Toothed pulley for a linear axis, one driven and one idling, 800 a year in all. One design should serve both.

The belt is HTD 5M, 22 mm wide, and must advance 150 mm a turn. Measured from mid-width, a spacer meets the pulley 13.1 mm out on each side, and the housing's walls stand at 13.8. Two guide rings, bore 38, outside 51 and 1.2 thick, must stay on it for good, one on each side of the belt.

Its shaft is steel with a seat of 27.05 mm. The driven shaft has a key 8 wide and 20 long that stands 3 mm proud; the idler's has none. Torque reaches 14.3 N m and reverses at every stroke, at 300 rpm, with up to 1,270 N in one belt span. No play is allowed on the shaft.

Thirty teeth at 5 mm give the 150 mm. Bar with the HTD 5M form already on it is sold in aluminium, so the pulley is sawn from that and turned and bored on its tooth tips, which keeps the bore true to the teeth.

A reversing torque would hammer any play at a key. The bore is therefore 27.00 mm, shrunk on the 27.05 seat. Heated by 100 °C it grows about 0.06 mm and slips on. The keyway is broached with 0.3 mm over the key, as a back-up, and stays empty on the idler. It leaves about 4 mm of metal under the tooth roots.

The toothed face is 23 mm wide, 1 mm more than the belt. Beyond it each side has a turned seat for the guide ring and a thin rim, which is rolled over to 39 mm and locks the ring. Over the rims the pulley is 26.2 mm, to meet the spacers.

CAD program (CadQuery, mm):

```python
"""Pulley. One piece for both ends; the idler leaves its keyway empty. Its two rims are rolled over the flanges; before that they stand straight."""

import math
import cadquery as cq

LEAD_IN = 0.5
PULLEY_TEETH, PULLEY_D, PULLEY_FACE, PULLEY_L, PULLEY_BORE = 30, 46.6, 23, 26.2, 27
GULLET_R, GULLET_DEPTH, TIP_R = 1.65, 2.16, 0.45
FLANGE_T = 1.2
FLANGE_SEAT = 38
RIM_D = 39
FLANGE_PLAY, RIM_W, RIM_RISE = 0.04, 1, 0.2  # the rim as turned
PULLEY_KEY, PULLEY_KEYSEAT = (8, 7, 20), 4
KEY_ROOM = 0.3


def round_part(*outline):
    """A body of revolution about z, from (radius, z) corners."""
    return cq.Workplane("XZ").polyline(outline).close().revolve(360, (0, 0, 0), (0, 1, 0))


def gullet():
    """One tooth space on +x: the centre of its root, and the centre of the tip radius beside it."""
    root, tip = PULLEY_D / 2 - GULLET_DEPTH + GULLET_R, PULLEY_D / 2 - TIP_R
    angle = math.acos((root ** 2 + tip ** 2 - (GULLET_R + TIP_R) ** 2) / (2 * root * tip))
    return cq.Vector(root, 0), cq.Vector(tip * math.cos(angle), tip * math.sin(angle))


def pulley_section():
    """HTD 5M toothed bar, with a tooth on +x."""
    root, tip = gullet()
    flank, crest = root + (tip - root).normalized() * GULLET_R, tip.normalized() * (PULLEY_D / 2)

    def low(p):
        return cq.Vector(p.x, -p.y)

    def at(p, k):
        a = math.radians((k + 0.5) * 360 / PULLEY_TEETH)
        return (p.x * math.cos(a) - p.y * math.sin(a), p.x * math.sin(a) + p.y * math.cos(a))

    section = cq.Workplane("XY").moveTo(*at(low(crest), 0))
    for k in range(PULLEY_TEETH):
        section = (
            section.radiusArc(at(low(flank), k), -TIP_R)
            .threePointArc(at(root - cq.Vector(GULLET_R, 0), k), at(flank, k))
            .radiusArc(at(crest, k), -TIP_R)
            .radiusArc(at(low(crest), k + 1), -PULLEY_D / 2)
        )
    return section.close()


rolled = True

face, end, seat = PULLEY_FACE / 2, PULLEY_L / 2, (FLANGE_SEAT - FLANGE_PLAY) / 2
rim = [(seat, face + FLANGE_T), (RIM_D / 2, face + FLANGE_T), (RIM_D / 2, end)] if rolled else [(seat, end + RIM_RISE), (seat - RIM_W, end + RIM_RISE), (seat - RIM_W, end)]
hub = [(seat, face), *rim, (PULLEY_BORE / 2 + LEAD_IN, end), (PULLEY_BORE / 2, end - LEAD_IN)]
keyway = cq.Workplane("XY").box(
    PULLEY_BORE / 2 + PULLEY_KEY[1] - PULLEY_KEYSEAT + KEY_ROOM,
    PULLEY_KEY[0],
    2 * PULLEY_L,
    centered=(False, True, True),
)
pulley = (
    pulley_section()
    .moveTo(0, 0)
    .circle(PULLEY_BORE / 2)
    .extrude(face, both=True)
    .union(round_part(*hub, *[(r, -z) for r, z in reversed(hub)]))
    .cut(keyway)
)

result = pulley
```
